Each wheel of the robot is held from one side only, by the part I need from you. Datum is the floor under the steering axis, which passes through the wheel's middle.

The hub motor's axle ends 40 mm from the wheel's mid-plane, at height 100. It has a 24 mm pilot, 6 mm long, and four M6 threads on a 40 mm circle at 45°. Above lies a horizontal fork plate with its underside at height 204. Its four countersunk M5 holes are 47.5 mm from the mid-plane, at ±16 and ±42 mm along the wheel. A printed cover goes over the outer side and is held at both edges by M3 screws at heights 78 and 190.

The worst load is 720 N up through the tyre together with 300 N sideways at the floor. Leg and cover turn with the wheel; the nearest panel is 122 mm from the steering axis. Forty a year.

With the wheel on one side, the leg works in bending. At its top the moment is 720 N × 47.5 mm + 300 N × 204 mm = 95 N m.

I make it a flat plate of 6061-T6, 112 mm wide and 15 mm thick. The stress there is 95 N m / 4,200 mm³ = 23 MPa. The screws set the thickness: they stand in the middle of the top edge, with a lever of only 7.5 mm, so each of the four M5 pulls about 3 kN. That is still below its preload. A thinner plate would shorten the lever.

The 24 mm bore centres the axle, and four 6.6 mm holes take its screws from outside. The leg ends at height 46 with 24 mm corners. The outline and face holes are milled from a block; the edge threads are drilled in a jig.

The model, in build123d:

```python
"""Leg, drawn lying: x runs along the wheel, y is the height above the floor, and z points outward from the face on the axle, 40 from the wheel's mid-plane."""

from collections import namedtuple
from functools import cache
from build123d import *

TYRE_D = 200
AXLE_Z = TYRE_D / 2
HUB_AXLE_PCD = 40
HUB_PILOT = 24
LEG_T = 15
LEG_W = 112
LEG_LOW = 46
LEG_COVER_T = 4
LEG_COVER_R = 28
LEG_SCREW_Z = (78, 190)
FORK_Z = 204
FORK_SCREW_X = (-42, -16, 16, 42)
PITCH = {2.5: 0.45, 3: 0.5, 4: 0.7, 5: 0.8, 6: 1, 8: 1.25, 12: 1}
TAP_DRILL = {2.5: 2.05, 3: 2.5, 4: 3.3, 5: 4.2, 6: 5, 8: 6.8, 12: 11}
CLEARANCE = {2.5: 2.9, 3: 3.4, 4: 4.5, 5: 5.5, 6: 6.6, 8: 9}
POINT = 0.3  # height of a 118 degree point over its diameter
Bore = namedtuple("Bore", "place d depth tap thread sink reamed", defaults=(0, 0, 0, False))
UP = Rot()
TO_X = Rot(0, 90, 0)
FROM_X = Rot(0, -90, 0)
TO_Y = Rot(-90, 0, 0)


def spots(points, facing=UP):
    """Mouths of holes: each has its z axis out of the metal."""
    return [Pos(*p) * facing for p in points]


def ring_of(pcd, count, z, start=0, facing=UP):
    return [Rot(0, 0, start + 360 * k / count) * Pos(pcd / 2, 0, z) * facing for k in range(count)]


def tapped(m, thread, places):
    return [Bore(p, TAP_DRILL[m], thread + 3 * PITCH[m], m, thread) for p in places]


def plain(d, depth, places):
    return [Bore(p, d, depth) for p in places]


def clear(m, thickness, places):
    return plain(CLEARANCE[m], thickness + 0.5, places)


def moved(frame, places):
    return [frame * p for p in places]


def lifted(places, height):
    return [p * Pos(0, 0, height) for p in places]


def spun(points):
    """The solid that a list of (radius, z) corners sweeps about z."""
    return Solid.revolve(Face(Wire.make_polygon([(r, 0, z) for r, z in points])), 360, Axis.Z)


@cache
def drilled_room(d, depth, tap, thread, sink, _reamed):
    """What drill, countersink and tap take out; a thread stands at its major diameter."""
    wall = [(tap / 2, 0), (tap / 2, -thread), (d / 2, -thread)] if tap else [(sink / 2, 0), (d / 2, (d - sink) / 2)] if sink else [(d / 2, 0)]
    return spun([(0, 0), *wall, (d / 2, -depth), (0, -depth - POINT * d)])


def drill(holes):
    add([drilled_room(*h[1:]).moved(h.place) for h in holes], mode=Mode.SUBTRACT)


def disc(d, z0, z1, mode=Mode.ADD, at=(UP,)):
    with Locations(*lifted(at, (z0 + z1) / 2)):
        Cylinder(d / 2, abs(z1 - z0), mode=mode)


def bore(d, z0, z1, at=(UP,)):
    disc(d, z0, z1, Mode.SUBTRACT, at)


def outline(points, plane=Plane.XY):
    """A sketch through corners (u, v), or (u, v, radius) where one is rounded."""
    with BuildSketch(plane) as sketch:
        with BuildLine():
            Polyline(*[p[:2] for p in points], close=True)
        make_face()
        for u, v, radius in (p for p in points if len(p) == 3 and p[2]):
            fillet(sketch.vertices().sort_by_distance((u, v, 0))[0], radius)
    return sketch.sketch


def flat(points, z=0):
    return spots([(x, y, z) for x, y in points])


AXLE_SCREWS = ring_of(HUB_AXLE_PCD, 4, 0, 45)
LEG_COVER_SCREWS = [Pos(side * LEG_W / 2, z, LEG_T / 2) * facing for z in LEG_SCREW_Z for side, facing in ((-1, FROM_X), (1, TO_X))]
LEG_HOLES = (clear(6, LEG_T, moved(Pos(0, AXLE_Z, LEG_T), AXLE_SCREWS)) + tapped(5, 13, spots([(x, FORK_Z, LEG_T / 2) for x in FORK_SCREW_X], TO_Y))
             + tapped(3, 7, LEG_COVER_SCREWS))


def leg_corners(grow, top):
    r = LEG_COVER_R - LEG_COVER_T + grow
    return [(-LEG_W / 2 - grow, LEG_LOW - grow, r), (LEG_W / 2 + grow, LEG_LOW - grow, r), (LEG_W / 2 + grow, top), (-LEG_W / 2 - grow, top)]


with BuildPart() as leg:
    extrude(outline(leg_corners(0, FORK_Z)), LEG_T)
    bore(HUB_PILOT, 0, LEG_T, flat([(0, AXLE_Z)]))
    drill(LEG_HOLES)

result = leg.part
```
